Design the piece that joins standard Luer dispensing tips to our glue valve. Silicone at up to 8 bar flows through it, and operators change tips several times a shift.

Upward it screws into the valve's outlet, M10 x 1, with 11.5 mm of thread. Just inside the mouth there is a smooth bore, 10.4 mm wide and 1.5 mm deep with a lead-in, for an 8.5 x 1.2 mm O-ring that your part carries. More than 13 mm above the mouth the valve's moving head needs its room.

Downward it takes the tip's 6 % Luer socket (ISO 80369-7). A loose nut, M10 x 1 inside, catches the tip's flange and draws it up, so the tip can't blow off. A fitter must be able to remove your part with a spanner while the valve stays on the machine. We need 400 a year.

Every interface is round except the spanner's, so this is turned from 12 mm hexagon bar in two chuckings. Free-cutting brass suits the fine threads; nickel plating covers it.

The upper thread ends 11 mm above the mouth, 2 mm short of the valve head's room. Below it is an 8.5 mm neck, 1.5 mm long, for the O-ring. In the 10.4 mm bore the 1.2 mm cord has 0.95 mm of room, a squeeze of 21 %.

The hexagon is left 3.5 mm thick as the spanner's grip and as the stop against the valve's mouth.

Under it follow 4 mm of M10 x 1 for the tip's nut and then the Luer cone, 4.54 mm tapering to 4 mm over 9 mm. Pressure pushes the tip off with only about 13 N, so this short thread is ample.

The passage is 2.5 mm throughout. That leaves a 0.75 mm wall at the cone's end.

CAD program (CadQuery, mm):

```python
"""Tip adapter."""

import cadquery as cq

TIP_RING = (8.5, 1.2)


def turned(points):
    """Revolves the profile of (diameter, z) points about Z."""
    profile = cq.Workplane("XZ").polyline([(d / 2, z) for d, z in points]).close()
    return profile.revolve(360, (0, 0), (0, 1))


ADAPTER_L, ADAPTER_HEX, ADAPTER_THREAD, LUER = 11, 3.5, (-5, -9), (4, 9)  # the cone: its small end and its length

(relief, root), (small, l) = ADAPTER_THREAD, LUER

head = turned([(0, ADAPTER_L), (8.8, ADAPTER_L), (10, ADAPTER_L - 0.6), (10, 1.5), (TIP_RING[0], 1.5), (TIP_RING[0], 0), (0, 0)])
hexagon = cq.Workplane("XY").transformed(rotate=(0, 0, 30)).polygon(6, 12, circumscribed=True).extrude(-ADAPTER_HEX)
luer = turned([(0, -ADAPTER_HEX), (8.6, -ADAPTER_HEX), (8.6, relief), (10, relief), (10, root + 0.6), (8.8, root), (small + 0.06 * l, root), (small, root - l), (0, root - l)])  # Luer cone, 6 %, ISO 80369-7

result = head.union(hexagon).union(luer).faces(">Z").workplane(origin=(0, 0, ADAPTER_L)).hole(2.5)
```
